A rider turns this knob with a gloved finger and thumb to set a brake lever's reach, against a light click. It is pressed on a steel stem: a 7.04 mm knurl, 5.3 mm long, behind an 8.5 mm collar. Take the collar's rear face as datum.

At the nominal setting the adapter's flat face lies 7.0 mm behind the datum. The knob must be able to move at least 1.2 mm towards it and then stop squarely on it. The adapter is 11 mm thick, centred on the stem, so the rider must reach the rim past its top and bottom. Braking thrust goes through the stem and not through the knob. Rain, mud and washing are normal. We build 2,000 a year.

A length of 5.6 mm leaves 1.4 mm of inward travel, and the flat back then lands on the adapter. The rim is 17 mm across, so it stands 3 mm proud of the 11 mm body on both sides.

Six flutes, 2.1 mm deep, give a wet glove something to push. Their 2.2 mm radius suits a stock cutter, and the rim's edges are broken by 0.4 mm. Inside the flutes, the front runs out in a short cone to the collar's diameter.

The 7.0 mm bore grips the knurl with 0.04 mm of interference, enough for a light click torque. With no braking load to carry, aluminium 6061-T6 will do, clear anodised against weather. The knob is turned and reamed with a stub behind it. The stub holds it for fluting, and is then cut away as the back is faced to length.

CAD program (CadQuery, mm):

```python
"""Knob."""

import cadquery as cq

NOSE_D = 8.5
KNOB_L, KNOB_D, KNOB_CONE, KNOB_EDGE = 5.6, 17, 1.2, 0.4
KNOB_BORE = 7
LOBES = 6
FLUTE_R = 2.2
FLUTE_DEPTH = 2.1


def fluted_bar():
    flutes = (
        cq.Workplane("XY")
        .polarArray(KNOB_D / 2 - FLUTE_DEPTH + FLUTE_R, 0, 360, LOBES)
        .circle(FLUTE_R)
        .extrude(KNOB_L)
    )
    return cq.Workplane("XY").circle(KNOB_D / 2).extrude(KNOB_L).cut(flutes).edges("|Z").fillet(0.4)


def knob_profile():
    """Corners (r, z) of the knob's outside, from the nose's collar back."""
    rim = KNOB_D / 2
    return [(NOSE_D / 2, 0), (rim - FLUTE_DEPTH - KNOB_EDGE, KNOB_CONE), (rim - KNOB_EDGE, KNOB_CONE), (rim, KNOB_CONE + KNOB_EDGE),
            (rim, KNOB_L - KNOB_EDGE), (rim - KNOB_EDGE, KNOB_L)]


knob = (
    cq.Workplane("XZ")
    .polyline([(0, 0), *knob_profile(), (0, KNOB_L)])
    .close()
    .revolve(360, (0, 0), (0, 1))
    .intersect(fluted_bar())
    .faces(">Z")
    .workplane(origin=(0, 0, 0))
    .hole(KNOB_BORE)
)

result = knob
```
